- Weatherproof insulating cover over the core of a 15 kV outdoor fuse cutout; 100,000 a year.
- Datum: middle of the core rod, on its axis. The rod is 19 mm across and 272 long.
- Earthed sleeve: 26.9 across, 44 long, its middle 5 below the datum. An 18 mm stem leaves it rearward and must be bare from 53 behind the axis.
- Live sleeves, 24.4 across, start 107 above and below the datum. Each ends in an arm 25 wide and 11 thick that runs forward, its outer face at 141.
- A copper strip stands on the upper arm, its rear face 31.5 in front of the axis; stay behind it.
- Surface path from either live arm to the bare stem: 280 mm or more.
- Water must not reach the rod. Sun, rain, -40 to 55 °C; mounted leaning 20 degrees.

The cover has to seal three metal fittings and stretch a short insulator's surface path to 280 mm. HTV silicone stands sun and rain, and injecting it over the primed core bonds it there, with no joint for water to follow.

Three sheds a side, 95 mm across, sit 42, 68 and 94 mm from the middle. Each adds about 62 mm. With 109 mm of shank and 34 mm of stem cover, less the rounded corners, the shorter half reaches about 320 mm.

The mould parts along the axis. Sheds therefore taper from 7 mm at the root to 2.4 at the rim, which lets them draw and lets water run off. Rubber is 4.5 mm thick over the rod, about 4 over the sleeves and 3.2 round the stem. The end boots wrap the arms and stop 31 mm in front of the axis, 0.5 short of the copper strip.

The part in CadQuery (millimetres):

```python
"""Housing. Origin in the middle of the core rod, on its axis; x points rearward and y down."""

from math import sqrt
import cadquery as cq

SHED_R, SHED_RIM, SHED_TOP, SHED_UNDER = 47.5, 2.4, 4.5, 2.5
SHED_FIRST, SHED_PITCH, SHEDS_A_SIDE = 42, 26, 3
SHANK_R, WAIST_R, BOOT_R, SEAM = 14, 17.5, 16.5, 0.2
BOOT_STEP, BOOT_IN, BOOT_OUT, BOOT_FRONT = 103, 126, 146, -31
STUB_D, STUB_END, STUB_Y = 24.5, 52, 5
ROD_D, ROD_L = 19, 272
SLEEVE_D, SLEEVE_L, MID_SLEEVE_D, MID_SLEEVE_L, CRIMP = 25, 34, 27.5, 44, 0.8  # as cast
ARM_Y, ARM_T, ARM_END = 141, 11, -77
STEM_D = 18
MIN_Z = (True, True, False)


def outline(corners):
    """A face from corners (x, y) or (x, y, radius)."""
    sketch = cq.Sketch().polygon([c[:2] for c in (*corners, corners[0])])
    for x, y, *radius in corners:
        if radius:
            corner = cq.selectors.NearestToPointSelector((x, y, 0))
            sketch = sketch.vertices(corner).fillet(radius[0]).reset()
    return sketch


def across(y):
    """The plane square to y, with local x along x and its normal toward +y."""
    return cq.Workplane(cq.Plane(origin=(0, y, 0), xDir=(1, 0, 0), normal=(0, 1, 0)))


def round_backed(plane, front, r, corner):
    """A strip from x = front that ends in a half circle about the origin."""
    return (
        plane.moveTo(0, r)
        .lineTo(front + corner, r)
        .tangentArcPoint((front, r - corner), relative=False)
        .lineTo(front, corner - r)
        .tangentArcPoint((front + corner, -r), relative=False)
        .lineTo(0, -r)
        .threePointArc((r, 0), (0, r))
        .close()
    )


def make_core_rod():
    return across(-ROD_L / 2).cylinder(ROD_L, ROD_D / 2, centered=MIN_Z)


def crimped(d):
    """The outside of a sleeve that is cast to d, and crimped until its bore is tight on the rod."""
    return sqrt(d ** 2 + ROD_D ** 2 - (ROD_D + CRIMP) ** 2)


def make_end_fitting():
    """Origin on the rod's axis in the outer face of the arm; the sleeve runs toward -y."""
    arm = round_backed(across(-ARM_T), ARM_END, SLEEVE_D / 2, 1.5).extrude(ARM_T)
    return (
        across(-SLEEVE_L)
        .cylinder(SLEEVE_L - ARM_T, crimped(SLEEVE_D) / 2, centered=MIN_Z)
        .edges("<Y")
        .fillet(1.5)
        .union(arm)
    )


def make_centre_fitting():
    """The middle sleeve and the stem, which runs out through the end of the stub."""
    r = crimped(MID_SLEEVE_D) / 2
    sleeve = across(-MID_SLEEVE_L / 2).cylinder(MID_SLEEVE_L, r, centered=MIN_Z)
    joint = cq.selectors.BoxSelector(
        (r / 2, -STEM_D / 2 - 1, -STEM_D / 2 - 1),
        (r + 1, STEM_D / 2 + 1, STEM_D / 2 + 1),
        boundingbox=True,
    )
    return (
        cq.Workplane("YZ")
        .cylinder(STUB_END + 1, STEM_D / 2, centered=MIN_Z)
        .union(sleeve)
        .edges(joint)
        .fillet(2)
        .edges("<Y or >Y")
        .fillet(1.5)
    )


sheds = sorted(side * (SHED_FIRST + k * SHED_PITCH) for side in (1, -1) for k in range(SHEDS_A_SIDE))
profile = [(0, -BOOT_IN), (BOOT_R, -BOOT_IN), (BOOT_R, -BOOT_STEP - 1.5, 2), (SHANK_R + 1, -BOOT_STEP + 0.5, 1)]
for y in sheds:
    above = WAIST_R if y == SHED_FIRST else SHANK_R + (y == sheds[0])
    below = WAIST_R if y == -SHED_FIRST else SHANK_R + (y == sheds[-1])
    profile += [(above, y - SHED_TOP, 3), (SHED_R, y - SHED_RIM / 2, 1.1), (SHED_R, y + SHED_RIM / 2, 1.1), (below, y + SHED_UNDER, 3)]
profile += [(SHANK_R + 1, BOOT_STEP - 0.5, 1), (BOOT_R, BOOT_STEP + 1.5, 2), (BOOT_R, BOOT_IN), (0, BOOT_IN)]

boot = (
    round_backed(across(BOOT_IN), BOOT_FRONT, BOOT_R, 2.5)
    .extrude(BOOT_OUT - BOOT_IN)
    .faces(">Y")
    .edges()
    .fillet(2)
)

# the seam that the mould's parting leaves on the sheds and the ends of the boots
shed_seam = (
    cq.Workplane("XY")
    .add(outline(profile).wires().val())
    .toPending()
    .offset2D(SEAM)
    .extrude(2 * SEAM)
    .translate((0, 0, -SEAM))
    .intersect(cq.Workplane("XY").box(2 * SHED_R + 1, 2 * BOOT_STEP - 6, 2))
    .mirror("YZ", union=True)
)
boot_seams = (
    cq.Workplane("XY")
    .pushPoints([((BOOT_FRONT + BOOT_R) / 2, side * (BOOT_OUT - 1)) for side in (1, -1)])
    .box(BOOT_R - BOOT_FRONT - 4.5, 2 + 2 * SEAM, 2 * SEAM)
)

stub = cq.Workplane("YZ", origin=(0, STUB_Y, 0)).cylinder(STUB_END, STUB_D / 2, centered=MIN_Z)
stub_root = cq.selectors.BoxSelector(
    (WAIST_R / 2, STUB_Y - STUB_D / 2 - 1, -STUB_D / 2 - 1),
    (WAIST_R + 1, STUB_Y + STUB_D / 2 + 1, STUB_D / 2 + 1),
    boundingbox=True,
)

housing = (
    cq.Workplane("XY")
    .placeSketch(outline(profile))
    .revolve(360, (0, 0, 0), (0, 1, 0))
    .union(shed_seam)
    .union(boot)
    .union(boot.rotate((0, 0, 0), (1, 0, 0), 180))
    .union(boot_seams)
    .union(stub)
    .edges(stub_root)
    .fillet(4)
    .edges(">X")
    .fillet(1.5)
)

end_fitting = make_end_fitting().translate((0, ARM_Y, 0))
core = (
    make_core_rod()
    .union(make_centre_fitting().translate((0, STUB_Y, 0)))
    .union(end_fitting)
    .union(end_fitting.rotate((0, 0, 0), (1, 0, 0), 180))
)

result = housing.cut(core)
```
